- Closes a servo motor's rear; carries bearing, encoder and cable sockets.
- 4,000 a year; sprayed, IP65.
- Datum (mm): shaft axis, z rearward from motor body, y up.
- Body: 96 square, bore 86, 6.5 deep; M5 tie bolts at (−20.5, 43) and every 90°, reaching z 29.
- Bearing 6202 (35 × 11) slides from z 17 against an 80 N spring, 2.5 thick. Peak radial load: 1,080 N (pinion) × 43.5/99.5 = 470 N.
- Encoder plate: M3 at (±28, 0), z 38; earth screw: M4 at (0, 30).
- Leads: 8 mm grommets at (−18, 26), (12, 27).
- Encoder cover: spigot 83.9 × 6 at z 51; M4 at ±(43, −25.5).
- Power socket: seat y 47.7; 16 mm port at x −3, z 13; M3 on a 19.8 square.
- Data shell: seat y 41.5, x 13.5–41; M3 at (x, z) (25, 3.8) from above, (17.5, 39) from inside; 8 mm lead at (24.5, 38.5).

So many seats on one sealed piece suit a die casting in A380; the fits, seats and holes are then machined.

A 3 mm wall, from z = 30.5 mm, parts the winding's room from the encoder's. The bearing seat runs up to it: 11 mm of bearing plus 2.5 mm of spring. At peak the seat carries 470 / (35 × 11) = 1.2 MPa, so bare aluminium will do.

The spigot is 85.97 mm in diameter, only 0.03 mm under its bore, because it centres the bearing. Its groove squeezes a 1.5 mm O-ring by 22%.

The tie bolts lie 47.6 mm from the axis, at the very edge of the round rear part. The casting therefore stays square to z = 37 mm, past the ends of their holes. Their threads start 18 mm deep, which leaves 11 mm engaged.

Under the power socket the metal is over 8 mm thick. The M3 holes, 7.6 mm deep, stay blind there and let no water through.

CAD program (CadQuery, mm):

```python
"""Rear shield."""

import cadquery as cq
from math import radians, sin, tan

DRAFT, STOCK = 1, 0.6  # castings' draft and machining stock
PLAY = 0.03
LEAD_IN = (0.6, 1)
HALF = 48
SHOULDER = 29.5
HOLLOW_R = 9
REAR = 51
REAR_SQUARE = 37
TIES = [(-20.5, 43), (43, 20.5), (20.5, -43), (-43, -20.5)]
LID_SCREWS = [(-43, 25.5), (43, -25.5)]
RIB_X = 8.5
RIB_STEP = (-14.5, 46.8)
JOINT_D = 84
REAR_JOINT_D = 86
JOINT = 6
REAR_JOINT_WALL = 2.6
REAR_BEARING = 17
WALL_Z = 30.5
WALL = 3
POST_Z = 38
POST_X = 28
EARTH = (0, 30)
WINDOWS = [(-18, 26), (12, 27)]
POSTS = [(-POST_X, 0), (POST_X, 0)]
PLUG_AT = (-3, 13)
PLUG_HOLES = 19.8
PLUG_SCREWS = [(PLUG_AT[0] + i * PLUG_HOLES / 2, PLUG_AT[1] + j * PLUG_HOLES / 2) for i in (-1, 1) for j in (-1, 1)]
DECK, DECK_X, LEDGE, REAR_DRAFT = 41.5, (13.5, 41), 33.3, 0.6
DECK_FROM = DECK_X[0] - 0.5
TOE_SCREW = (25, 3.8)
SHELL_SCREW = (17.5, 39)
LEAD_HOLE, LEAD_D, GROMMET = (24.5, 38.5), 8, 20  # from the encoder's room into the shell
SHELL_FLOOR = 7
CLEAR = {3: 3.4, 4: 4.5, 5: 5.5, 6: 6.6, 8: 9}
TIE_HOLE = (4.2, 33, 5, 31)
LID_HOLE = (3.3, 11, 4, 8.5)
PLUG_HOLE = (2.5, 6.8, 3, 6)
TIE_NECK = 18
PORT_D = 16
PORT = 11.5
PORT_FLOOR = 39
JOINT_GROOVE = (1.15, 1.5, 3.5)
BELOW = cq.Plane((0, 0, 0), (1, 0, 0), (0, 0, -1))  # its y is the piece's -y


def turned(profile):
    """A round body about Z from its (radius, z) outline."""
    return cq.Workplane("XZ").polyline(profile).close().revolve(360, (0, 0, 0), (0, 1, 0))


def mouth(d, z, way):
    """The chamfered mouth of a bore that runs from z that way, as (radius, z) points."""
    return [(d / 2 + LEAD_IN[0], z), (d / 2, z + way * LEAD_IN[1])]


def outline(z, *corners):
    """A closed outline at height z from corners (x, y) or (x, y, radius)."""
    path = cq.Workplane("XY", origin=(0, 0, z))
    for i, (x, y, *radius) in enumerate(corners):
        corner, r = cq.Vector(x, y), radius[0] if radius else 0
        back, on = [
            (cq.Vector(*c[:2]) - corner).normalized() for c in (corners[i - 1], corners[(i + 1) % len(corners)])
        ]
        half = back.getAngle(on) / 2
        start = corner + back * (r / tan(half))
        path = path.lineTo(start.x, start.y) if i else path.moveTo(start.x, start.y)
        if r:
            middle = corner + (back + on).normalized() * (r / sin(half) - r)
            path = path.threePointArc(middle, corner + on * (r / tan(half)))
    return path.close()


def oblong(x0, y0, x1, y1, r):
    return [(x0, y0, r), (x1, y0, r), (x1, y1, r), (x0, y1, r)]


def around(quarter):
    """Corners of one quadrant, mirrored into all four."""
    return [(x * i, y * j, r) for i, j in ((1, 1), (-1, 1), (-1, -1), (1, -1)) for x, y, r in quarter[::i * j]]


def level(z):
    return cq.Plane((0, 0, z), (1, 0, 0), (0, 0, 1))


def top_of(height):
    """A plane on top of a motor piece, whose x and y are the piece's x and -z."""
    return cq.Plane((0, height, 0), (1, 0, 0), (0, 1, 0))


def on_top(places):
    return [(x, -z) for x, z in places]


def from_below(places):
    return [(x, -y) for x, y in places]


def drafted(z, depth, *corners):
    """The outline extruded from z, narrowing by its draft; a negative depth goes the other way."""
    return outline(z, *corners).extrude(depth, taper=REAR_DRAFT)


def placed(body, plane, places):
    """Copies of the body at places on the plane."""
    shape = body.val()
    return cq.Workplane(plane).pushPoints(places).eachpoint(lambda loc: shape.moved(loc), True)


def drill(plane, places, d, depth, tap=None, thread=None):
    """Drills into the plane, down to the drill's point; a thread is drawn plain at its major diameter."""
    steps = [(tap / 2, 0), (tap / 2, -thread), (d / 2, -thread)] if tap else [(d / 2, 0)]
    return placed(turned([(0, 0), *steps, (d / 2, -depth), (0, -depth - 0.3 * d)]), plane, places)


def pin(d, depth):
    """A die's tapered pin, from just above z = 0 downward."""
    return turned([(0, 1), (d / 2, 1), (d / 2 - (depth + 1) * tan(radians(DRAFT)), -depth), (0, -depth)])


def motor_section(grow=0):
    """Corners of the square section with its four hollows."""
    h, s = HALF + grow, SHOULDER + grow
    return around([(h, s, 2), (s, s, HOLLOW_R), (s, h, 2)])


def with_deck(body, z, depth, grow=0):
    """The drafted body with the deck for the interface shell at its upper right corner."""
    x, y = DECK_X[0] - 1.5 + grow, DECK + 0.5 + grow
    right = DECK_X[1] - 0.2 + grow
    lean = depth * tan(radians(REAR_DRAFT))
    step = drafted(z + depth, -depth, (x - lean, y - lean), (35, y - lean), (35, 60), (x - lean, 60))
    deck = drafted(z, depth, (20, 36 - grow), (right, 36 - grow, 1.5), (right, y, 1), (20, y))
    return body.cut(step).union(deck)


def round_body(z, depth, grow=0):
    """The rear: round, with two screw ears and a stepped rib on top."""
    (x, y), top = RIB_STEP, HALF - 0.15 + grow
    r = HALF - 0.2 + grow
    body = turned([(0, z), (r, z), (r - depth * tan(radians(REAR_DRAFT)), z + depth), (0, z + depth)])
    # the rib's low step and its high part, each run on into the other
    body = body.union(drafted(z, depth, (x, 40), (-3.5, 40), (-3.5, y + 0.6 + grow), (x, y + grow)))
    body = body.union(drafted(z, depth, (-RIB_X - 4.5, top - 6.75), (RIB_X, top - 6.75), (RIB_X, top), (-RIB_X, top)))
    for ex, ey in LID_SCREWS:
        body = body.union(drafted(z, depth, *oblong(ex - 7, ey - 5.5, ex + 7, ey + 5.5, 2)))
    body = body.intersect(drafted(z, depth, *motor_section(grow - 0.1)))
    return with_deck(body, z, depth)


def joint_ring(z, way, d=JOINT_D, play=PLAY):
    """What the lathe takes off a shield's face at z: it leaves a spigot with an O-ring groove."""
    r, (deep, low, high) = (d - play) / 2, JOINT_GROOVE
    return turned([(x, z + way * h) for x, h in [(r, 0), (70, 0), (70, JOINT + 2), (30, JOINT + 2), (30, JOINT), (r - 0.3, JOINT), (r, JOINT - 0.6),
                                                 (r, high), (r - deep, high), (r - deep, low), (r, low)]])


def register(z, way, d=JOINT_D):
    """The bore that takes such a spigot, with a lead-in for its O-ring."""
    return [(d / 2 + 0.4, z), (d / 2, z + way), (d / 2, z + way * (JOINT + 0.5))]


def raw_ring(z, way, d=JOINT_D):
    return turned([(0, z), (d / 2 + STOCK, z), (d / 2 + 0.4, z + way * (JOINT + STOCK)), (0, z + way * (JOINT + STOCK))])


def rear_cores():
    """The room toward the winding with the pins that core the corners, and the encoder's room."""
    r, hub, back = REAR_JOINT_D / 2 - REAR_JOINT_WALL, REAR_BEARING, WALL_Z + WALL
    ledge = [(13.5, LEDGE, 1), (26, LEDGE), (26, 45), (12, 45)]
    front = (
        turned([(0, -JOINT - 1), (r + 0.3, -JOINT - 1), (r, WALL_Z), (23.5, WALL_Z), (22.5, WALL_Z - 1), (22, hub - STOCK), (17.1, hub - STOCK),
                (16.7, WALL_Z - STOCK), (10, WALL_Z - STOCK), (9.8, back), (0, back)])
        .cut(drafted(WALL_Z + 1, -WALL_Z - 1, *oblong(-20, PORT_FLOOR, 20, 50, 1)))  # under the connector's screws
        .union(placed(turned([(0, WALL_Z - 1), (LEAD_D / 2 - 0.3, WALL_Z - 1), (LEAD_D / 2 - 0.5, back), (0, back)]), "XY", WINDOWS))
        .union(placed(pin(6.4, TIE_NECK), BELOW, from_below(TIES)))
        .union(placed(pin(4.6, TIE_HOLE[1]), BELOW, from_below(TIES)))
        .union(placed(pin(7, REAR_SQUARE - 2), BELOW, from_below([(-42.3, 21), (-21, -42.3), (42.3, -21)])))
    )
    rear = (
        turned([(0, back), (JOINT_D / 2 - 0.7, back), (JOINT_D / 2 - 0.4, REAR + 1), (0, REAR + 1)])
        .cut(drafted(back - 1, REAR - JOINT - back - 0.5, *ledge))
        .cut(placed(turned([(0, back - 1), (4.5, back - 1), (4.2, POST_Z + STOCK), (0, POST_Z + STOCK)]), "XY", [*POSTS, EARTH]))
        .union(placed(pin(3, 11), level(REAR), LID_SCREWS))
    )
    return front, rear


def cast_rear_shield():
    square = drafted(-STOCK, REAR_SQUARE + STOCK, *motor_section(0.3))
    front, rear = rear_cores()
    return (
        with_deck(square, -STOCK, REAR_SQUARE + STOCK, 0.4)
        .union(round_body(REAR_SQUARE - 1, REAR - REAR_SQUARE + 1 + STOCK, -0.1))
        .union(raw_ring(0, -1, REAR_JOINT_D))
        .cut(front)
        .cut(rear)
    )


PLUG_SEAT = HALF - 0.3

shield = (
    cast_rear_shield()
    .cut(joint_ring(0, -1, REAR_JOINT_D))
    .cut(turned([(0, REAR_BEARING - 3), (23, REAR_BEARING - 3), (23, REAR_BEARING), *mouth(35, REAR_BEARING, 1), (17.5, WALL_Z), (0, WALL_Z)]))
    .cut(turned([(0, REAR - JOINT - 0.5), *register(REAR, -1)[::-1], (70, REAR), (70, REAR + 2), (0, REAR + 2)]))
    .cut(cq.Workplane(level(POST_Z)).pushPoints([*POSTS, EARTH]).circle(5).extrude(2))
    .cut(drill(level(POST_Z), POSTS, 3, POST_Z - WALL_Z))
    .cut(drill(level(POST_Z), [EARTH], 4, POST_Z - WALL_Z))
    .cut(drill(level(WALL_Z + WALL), WINDOWS, LEAD_D, WALL))
    .cut(drill(level(REAR), LID_SCREWS, *LID_HOLE))
    .cut(drill(BELOW, from_below(TIES), *TIE_HOLE))
    .cut(cq.Workplane("XY").box(40, 10, REAR + 2, centered=False).translate((DECK_FROM, DECK, -1)))
    .cut(cq.Workplane("XY").box(70, 2, REAR + 2, centered=(True, False, False)).translate((0, PLUG_SEAT, -1)))
    .cut(drill(top_of(HALF), on_top([PLUG_AT]), PORT_D, PORT))
    .cut(drill(top_of(PLUG_SEAT), on_top(PLUG_SCREWS), *PLUG_HOLE))
    .cut(drill(top_of(DECK), on_top([TOE_SCREW]), *PLUG_HOLE))
    .cut(drill(top_of(DECK), on_top([SHELL_SCREW]), CLEAR[3], DECK - LEDGE + 0.5))
    .cut(drill(top_of(DECK), on_top([LEAD_HOLE]), LEAD_D, GROMMET - SHELL_FLOOR))
)

result = shield
```
